This is the main member of an elevating wheelchair legrest. It runs from the knee pivot to the telescoping footplate tube.

Datum: the knee axis, with the leg level.

- Knee: a cross boss 22 mm in diameter.
- Below, at 113 mm: the sleeve of a prop that holds the leg up.
- On top, at 221 mm: an index pin with a 6.5 mm stem.
- On both sides, at 386 mm: guide studs with 3.8 mm stems.
- Inside: an 18 mm tube that slides with 0.4 to 0.8 mm of play. Its 6 mm snap button points down and is 292 mm from the knee when the tube is fully in.
- Length adjusts by at least 90 mm, in steps of 30 mm or less.
- A clamp of 22.7 mm bore slides on the outside.
- Loads: 500 N along the tube, acting 90 mm inboard and 37 mm above its axis; or 200 N down at 247 mm, acting 96 mm inboard.
- 20,000 a year, outdoors.

The clamp's bore and the sliding tube fix the section closely: 22 mm outside, 18.6 mm inside, which leaves a 1.7 mm wall and 0.6 mm of play. The foot load bends it with 500 × 97 mm = 49 Nm, or 95 MPa on a section modulus of 511 mm³. The pad load gives 200 × (247 - 113) mm = 27 Nm at the prop, about 52 MPa. It also twists the tube with 200 × 96 mm = 19 Nm, or 19 MPa of shear, which makes about 62 MPa together. S355 tube carries both with margin.

The knee end is coped to sit on the boss. The tube ends 400 mm from the knee.

Five 6.5 mm holes along the underside, 25 mm apart, give 100 mm of adjustment. The first is at 291.75 mm, so the 6 mm button hangs on the hole's edge. The last leaves 5 mm of metal before the tube's end. The underside keeps this row off the inboard and outboard sides, where the foot load bends the tube most.

The pin and stud holes are 0.1 mm over their stems. The tube is sawn, drilled in a jig, welded and powder coated.

The part in CadQuery (millimetres):

```python
"""Leg tube, from the knee axis along +z; the knee axis is x, and the leg's top is at +y.

KNEE_Z and BUTTON_Z count from the foot end of the inner tube when it is fully in.
"""

import cadquery as cq

TUBE_D, TUBE_WALL = 22, 1.7  # outside diameter and wall
KNEE_Z = 460
LEG_LENGTH = 400  # knee to the tube's end
COPE_BACK = 4  # a coped tube ends this far short of the other's axis
INDEX_AT = 221
STUD_AT = 386
INDEX_STEM = 6.5
STUD_D = 3.8
LENGTH_STEP = 25
LENGTH_HOLES = 5
BUTTON_Z = 168
LENGTH_HOLE = 6.5
BUTTON_D = 6
TUBE_BORE = TUBE_D - 2 * TUBE_WALL
LEG_HOLES = [KNEE_Z - BUTTON_Z - (LENGTH_HOLE - BUTTON_D) / 2 + k * LENGTH_STEP for k in range(LENGTH_HOLES)]  # the button hangs on its hole's edge


def tube(d, bore, length):
    return cq.Workplane("XY").circle(d / 2).circle(bore / 2).extrude(length)


def coped_tube(d, bore, length):
    """A tube along +z that sits on one of its own size, which lies along x."""
    other = cq.Workplane("YZ").circle(d / 2).extrude(d, both=True)
    return tube(d, bore, length - COPE_BACK).translate((0, 0, COPE_BACK)).cut(other)


stud_hole = cq.Workplane("YZ").center(0, STUD_AT).circle(STUD_D / 2 + 0.05).extrude(TUBE_D, both=True)
index_hole = cq.Workplane("XZ").center(0, INDEX_AT).circle(INDEX_STEM / 2 + 0.05).extrude(-TUBE_D)
length_holes = (
    cq.Workplane("XZ")
    .pushPoints([(0, at) for at in LEG_HOLES])
    .circle(LENGTH_HOLE / 2)
    .extrude(TUBE_D)
)

leg = (
    coped_tube(TUBE_D, TUBE_BORE, LEG_LENGTH)
    .cut(stud_hole)
    .cut(index_hole)
    .cut(length_holes)
)

result = leg
```
